Two of these, 17 mm apart, form each road wheel and return roller inside the track of a small robot, and with 40 in a vehicle the need is 40,000 a year. The track's inner face runs 23.5 mm from the axle, and its guide horns reach in to a radius of 17.5 mm between the pair. The centre holds a ball bearing of 9 mm outside diameter with a 10.3 mm flange on the outer face, M3 screws with 5.5 mm heads join the pair through hexagonal pillars 4.7 mm across flats that must clear a fixed 9 mm sleeve, and at worst one disc carries 48 N in dust and grit.

Forty thousand a year pay for a die, so the disc is stamped from 2 mm 5052 aluminium and anodised. Stamping asks for webs no thinner than the sheet, and the narrowest here is 2.1 mm, between a screw hole and the chamfer of the bearing seat.

The disc is 47 mm across, to meet the track. A die can't hold the bearing's fit, so the seat is reamed to 9.02 mm, a slip fit for retaining compound, with a 0.3 mm lead-in on the flange side.

Three 3.2 mm holes lie at 8.5 mm radius. There the screw heads miss the bearing's flange by 0.6 mm, and the pillars clear both the sleeve and the horns.

Three curved windows between radii of 12.5 and 18.5 mm save weight. They leave a 5 mm rim that spans 24 mm between spokes: 48 x 24 / 8 / (2 x 5² / 6) = 17 MPa.

CAD program (build123d, mm):

```python
"""Wheel disc."""

import math
from build123d import *

SHEET = 2  # thickness of the disc
M3_CLOSE = 3.2
LEAD_IN = 0.3
DISC_D = 47
WINDOW_IN, WINDOW_OUT, WINDOW_ARC, WINDOW_R = 12.5, 18.5, 70, 1.5
WHEEL_RING = 8.5
BEARING_D = 9
BEARING_SEAT = BEARING_D + 0.02  # a slip fit, bonded with retaining compound


def polar(radius, degrees):
    return radius * math.cos(math.radians(degrees)), radius * math.sin(math.radians(degrees))


def windows(inner, outer, arc):
    """Three curved windows, the first on the x axis."""
    with BuildSketch() as window:
        Circle(outer)
        Circle(inner, mode=Mode.SUBTRACT)
        Polygon((0, 0), polar(2 * outer, -arc / 2), polar(2 * outer, arc / 2), align=None, mode=Mode.INTERSECT)
        fillet([v for v in window.vertices() if abs(v.Y) > 1], WINDOW_R)
    with BuildSketch() as three:
        with PolarLocations(0, 3):
            add(window.sketch)
    return three.sketch


openings = windows(WINDOW_IN, WINDOW_OUT, WINDOW_ARC)
with BuildPart() as disc:
    with BuildSketch():
        Circle(DISC_D / 2)
        add(openings, mode=Mode.SUBTRACT)
        with PolarLocations(WHEEL_RING, 3, 60):
            Circle(M3_CLOSE / 2, mode=Mode.SUBTRACT)
    extrude(amount=SHEET)
    with Locations((0, 0, SHEET)):  # for an F684ZZ bearing
        CounterSinkHole(BEARING_SEAT / 2, BEARING_SEAT / 2 + LEAD_IN, counter_sink_angle=90)

result = disc.part
```
